The lower half of a latched data plug's metal housing carries the circuit board and shares a 90 N cable pull with the upper half; 200,000 are needed a year. From the tip (y) and underside (z), the halves meet at z 5.4, 18.35 wide. The board's underside is at z 2.25, 16.4 wide to y 26, then 11.6 to y 50. Ahead of y 7.2 the host allows metal only below z 0.75, 15 wide, from y 0.4 back. Cage flaps catch both sides at y 33.8. M1.6 countersunk screws rise at x ±6, y 26 and 68, into 3.3 mm spigots. The cable anchor's head, 7 x 5.6 x 1.6, starts at y 62.5 on the seam. A release slider's 3 mm teeth, at y 64 to 67 in each side, must stop after 2.5 mm of rearward travel under 30 N. The slider's arms run in both sides from z 1.75 up, with ears down to z 1.05 at y 34.4 to 36.8. Under the board, a 7 mm square heat pad centred at y 35 is squeezed to 0.8, and a converter 1.4 high needs a 4.4 mm square centred at x 2.5, y 44.5.

The host leaves at most 0.75 mm for metal below the card's edge, and that settles the material: zinc, die cast, fills a lip 0.65 thick. The lip is 14.5 wide and starts at y 0.65, with a 0.4 radius at its root. Nickel over copper finishes the casting.

Ledges at z 2.25 carry the board, over a 0.8 floor. The latch shoulders are square for about 0.7 mm of depth, then chamfered 0.5 so that a lifted flap can slide off. Each side notch ends at y 69.5, where it meets the slider's tooth after 2.5 mm, with 2.5 mm of metal behind it.

The anchor's head drops into a seat with 0.1 play fore and aft, and a 1.5 mm wall behind it takes the pull. The rear screw bosses have tapered sockets that locate the upper half's spigots. Screw holes are cored with their countersinks, and the recesses are drafted toward the seam, so the die needs no slide for them.

The part in CadQuery (millimetres):

```python
"""Bottom shell."""

from math import radians, sin, tan
import cadquery as cq

width, height, length = 18.35, 8.5, 72  # SFF-8661
latch_y = 33.8
shoulder_lead = 0.5  # chamfer that lets a lifted cage flap pass
wall_y, lip = 7.4, 0.65  # the sides stay open for the host connector, SFF-8661
lip_w, lip_y, lip_root = 14.6, 0.6, 0.4  # the lower lip passes between that connector's feet, SFF-8661
corner, edge = 0.6, 0.3
skin_draft, core_draft = 0.6, 1.5
side = width / 2
seam = 5.4
floor = 0.8
room_x, rear_x, room_y, bulkhead, card_gap = 5.2, 4.2, 61, 1, 0.25
screw_x, screw_ys, boss, spigot = 6, (26, 68), 4.6, 3.3
screw_d = 1.6
screw_head = 3
screw_rim = 0.3
screw_sunk = 0.1
screws = [(s * screw_x, y) for y in screw_ys for s in (-1, 1)]
stroke = 2.5
play = 0.1
running = 0.2
arm_z = height / 2
arm_h = 5
finger_h = 1.8
dip = 0.85
recess_x = 8.4
pocket_x = 7.7
finger_y = 30.2
dip_y = 40.5
ear, ear_y, lip_x = 0.7, 36.8, 8.45  # the ears run behind lips of both shells, and keep the arms in
tooth_y = 64
tooth = 3
arm_z0 = arm_z - arm_h / 2
card_w = 16.4
card_z = 2.25
tail_w = 11.6
card_end = 50
tap_z = card_z + running  # the front spigots reach into the card's notches
spigot_l = seam - tap_z
ledge_x = 7.4
converter_x, converter_y, converter_room, converter_h = 2.5, 44.5, 4.4, 1.4  # a low-profile module
pad = 7
pad_fitted = 0.8
heat_y = 35
head_y = 62.5
head_w = 7
head_h = 5.6
head_l = 1.6
neck_d = 4
barrel_y = 65.8
collar_d = 7
throat_y = 70.8
throat_d = 5.8
down = cq.Plane((0, 0, seam), (-1, 0, 0), (0, 0, -1))


def both_sides(half):
    """A whole outline from its right half."""
    return [*half, *[(-x, *rest) for x, *rest in reversed(half)]]


def rounded(points, radius=0):
    """A closed outline through points (x, y) or (x, y, corner radius)."""
    path = cq.Workplane("XY")
    tips = [cq.Vector(p[0], p[1], 0) for p in points]
    for i, tip in enumerate(tips):
        r = (*points[i], radius)[2]
        back = (tips[i - 1] - tip).normalized()
        ahead = (tips[(i + 1) % len(tips)] - tip).normalized()
        half = back.getAngle(ahead) / 2
        start = tip + back * (r / tan(half))
        middle = tip + (back + ahead).normalized() * (r / sin(half) - r)
        end = tip + ahead * (r / tan(half))
        path = path.lineTo(start.x, start.y) if i else path.moveTo(start.x, start.y)
        if r:
            path = path.threePointArc((middle.x, middle.y), (end.x, end.y))
    return path.close()


def drafted(plane, outline, depth, angle=core_draft, radius=0):
    """A prism that stands on the plane and narrows away from it."""
    prism = outline.extrude(depth, taper=angle)
    if radius:
        prism = prism.faces(">Z").edges().fillet(radius)
    return cq.Workplane(obj=prism.val().moved(plane.location))


def sink(body, plane, outline, depth, pair=False, radius=0, angle=core_draft, corners=0.5):
    """Sinks a drafted pocket into the body, or a pair of them, left and right."""
    pocket = drafted(plane, rounded(outline, corners), depth, angle, radius)
    body = body.cut(pocket)
    return body.cut(pocket.mirror("YZ")) if pair else body


def box(x0, x1, y0, y1):
    return [(x0, y0), (x1, y0), (x1, y1), (x0, y1)]


def hollow_shell(body, plane, front_x, depth, travel, recess_depth):
    """What both shells have: the room, the arms' recesses with the latch shoulders and the ears' grooves, and the cable's seat."""
    y0, y1, neck_x = screw_ys[0] - boss / 2, screw_ys[0] + boss / 2, screw_x - boss / 2
    body = sink(body, plane, both_sides([(front_x, wall_y + bulkhead), (front_x, y0), (neck_x, y0), (neck_x, y1), (room_x, y1),
                                         (room_x, card_end - 1), (rear_x, card_end), (rear_x, room_y)]), depth, radius=edge)
    body = sink(body, plane, [(pocket_x, latch_y, 0.2), (side - shoulder_lead, latch_y, 0.1),
                              (side + 2, latch_y - shoulder_lead - 2), (side + 2, length + 2),
                              (recess_x, length + 2), (recess_x, dip_y + travel + dip), (pocket_x, dip_y + travel)],
                recess_depth, pair=True, angle=skin_draft)
    body = sink(body, plane, box(pocket_x, lip_x, latch_y + 0.3, ear_y + travel), recess_depth + ear,
                pair=True, angle=skin_draft, corners=running)
    body = sink(body, plane, box(-head_w / 2 - 0.15, head_w / 2 + 0.15, head_y - play, head_y + head_l + play), head_h / 2 + play)
    neck, chamber, throat = neck_d / 2 + 0.05, collar_d / 2 + play, throat_d / 2
    seat = [(0, room_y - 1), (neck, room_y - 1), (neck, barrel_y - play), (chamber, barrel_y), (chamber, throat_y - play),
            (throat, throat_y), (throat, length + 1), (0, length + 1)]
    return body.cut(cq.Workplane("XY", origin=(0, 0, seam)).polyline(seat).close().revolve(360, (0, 0, 0), (0, 1, 0)))


front = wall_y - (seam - lip) * (tan(radians(core_draft)) + tan(radians(skin_draft)))  # the front wall's two drafts meet at the lip's top
outline = both_sides([(lip_w / 2, lip_y), (lip_w / 2, front, lip_root), (side, front, 0), (side, length)])
shell = drafted(down, rounded(outline, corner), seam, skin_draft, radius=0.2)
shell = sink(shell, down, box(-width, width, -2, wall_y), seam - lip)
shell = hollow_shell(shell, down, ledge_x, seam - floor, stroke + 0.5, seam - arm_z0 + running)
step = screw_ys[0] + boss / 2 - running
shell = sink(shell, down, both_sides([(card_w / 2 + 0.2, wall_y - 1), (card_w / 2 + 0.2, step), (tail_w / 2 + 0.2, step),
                                      (tail_w / 2 + 0.2, card_end + running)]), seam - card_z)
shell = shell.cut(  # the bulkhead clears the lanes
    cq.Workplane("XY", origin=(0, wall_y + bulkhead / 2, card_z - card_gap))
    .box(card_w - 2.6, 2 * bulkhead, 1, centered=(True, True, False))
)
pedestal = rounded(box(-pad / 2 - 0.2, pad / 2 + 0.2, heat_y - pad / 2 - 0.2, heat_y + pad / 2 + 0.2), corner)
shell = shell.union(drafted(cq.Plane.XY((0, 0, floor)), pedestal, card_z - pad_fitted - floor))
shell = shell.cut(  # the floor clears the converter
    cq.Workplane("XY", origin=(converter_x, converter_y, floor))
    .placeSketch(cq.Sketch().rect(converter_room, converter_room).vertices().fillet(corner))
    .extrude(card_z - converter_h - running - floor)
)
shell = sink(shell, down, box(pocket_x - 0.05, side + 2, finger_y - 0.4, latch_y + 2),
             seam - arm_z + finger_h / 2 + running, pair=True)
shell = shell.cut(  # the notches' rear ends stop the slider
    cq.Workplane("XY")
    .pushPoints([(s * (lip_x + 1), tooth_y - 0.3) for s in (-1, 1)])
    .box(2, tooth + stroke + 0.3, arm_z0 - running, centered=(True, False, False))
)
for x, y in screws[2:]:
    shell = shell.cut(cq.Workplane(obj=cq.Solid.makeCone(
        spigot / 2 + 0.07, spigot / 2, spigot_l + running, cq.Vector(x, y, seam), cq.Vector(0, 0, -1))))
shell = (
    shell.copyWorkplane(cq.Workplane(down).workplane(offset=seam))
    .pushPoints(screws)
    .cskHole(screw_d + 2 * play, screw_head + 2 * (screw_sunk + screw_rim), 90, depth=card_z)
)

result = shell
```
